A pair of angular contact bearings holds the ball screw of a leg actuator. This part clamps their outer rings in an aluminium boss. The datum is the outer ring's exposed face.

- The boss ends 12 mm beyond the datum. Its M35 × 1.5 thread starts at that end and is 11.5 mm deep.
- Outer ring: 32 mm outside. A seal of 27 mm diameter lies 0.4 mm below its face. The inner ring, up to 18.5 mm diameter, turns.
- A 16 mm screw turns in the middle.
- A rubber stop ring, 28 mm outside and 18 mm inside, is glued to the outer end, which must be flush with the boss.
- The screw pulls against this part with up to 5.64 kN when the motor drives it, and up to 7.2 kN when the brake holds it.
- It must be tightened from the boss's open end.
- 90 a year.

Only the outer ring may be touched, and it lies deeper than the useful thread. The nut therefore has two steps: 7 mm of M35 × 1.5 thread at the outer end, and a smooth 31 mm nose that reaches the remaining 5 mm to the bearing.

A recess of 26 mm diameter and 2 mm depth in the nose clears the inner ring. The nose touches the outer ring between 27 and 31 mm, outside the seal, with 7.2 kN / 182 mm² = 40 MPa. The thread has 1 mm chamfers at both ends, which leave 5 mm. Even if half of that cylinder carries, it sees 7.2 kN / (π × 35 × 2.5 mm²) = 26 MPa.

The bore is 18 mm, 1 mm clear of the screw all round. Two 3 mm holes, 4 mm deep, take a pin spanner, since nothing may stand above the boss. They lie on a 28 mm circle, so the stop ring covers half of each: it is glued on after the nut is tightened, and must come off before the nut can be turned again. The nut is turned from C45 bar, faced in soft jaws, drilled and blackened.

The part in FreeCAD (millimetres):

```python
"""Ring nut. z = 0 bears on the outer ring of the thrust pair."""

import math
import FreeCAD as App
import Part
from FreeCAD import Vector

PLATE_BOTTOM = 84
BOSS_END = 114
THRUST_W = 20
THRUST_LIP = 26
THRUST_FLOOR = PLATE_BOTTOM - 2
SHOULDER = THRUST_FLOOR + THRUST_W
RING_NUT_D = 35
RING_NUT_L = 7
RING_NUT_NOSE = 31
RING_NUT_BORE = 18
SPANNER_RADIUS, SPANNER_HOLE = 14, 3


def polar(azimuth, radius):
    return radius * math.cos(math.radians(azimuth)), radius * math.sin(math.radians(azimuth))


def round_of(count, radius, start=0):
    return [polar(start + k * 360 / count, radius) for k in range(count)]


def at(points, z):
    return [Vector(x, y, z) for x, y in points]


def drum(d, z0, z1):
    return Part.makeCylinder(d / 2, z1 - z0, Vector(0, 0, z0))


def bore(places, d, depth):
    """Holes down from each place."""
    return [Part.makeCylinder(d / 2, depth, p, Vector(0, 0, -1)) for p in places]


def rims(part):
    """The round edges of a drum."""
    return [e for e in part.Edges if isinstance(e.Curve, Part.Circle)]


SPANNER_HOLES = round_of(2, SPANNER_RADIUS)

height = BOSS_END - SHOULDER
head = drum(RING_NUT_D, height - RING_NUT_L, height)
head = head.makeChamfer(1, rims(head))
nut = drum(RING_NUT_NOSE, 0, height).fuse(head).removeSplitter()
nut = nut.cut(drum(RING_NUT_BORE, 0, height))
nut = nut.cut(drum(THRUST_LIP, 0, 2))
for hole in bore(at(SPANNER_HOLES, height), SPANNER_HOLE, 4):
    nut = nut.cut(hole)

result = nut.removeSplitter()
Part.show(result)
```
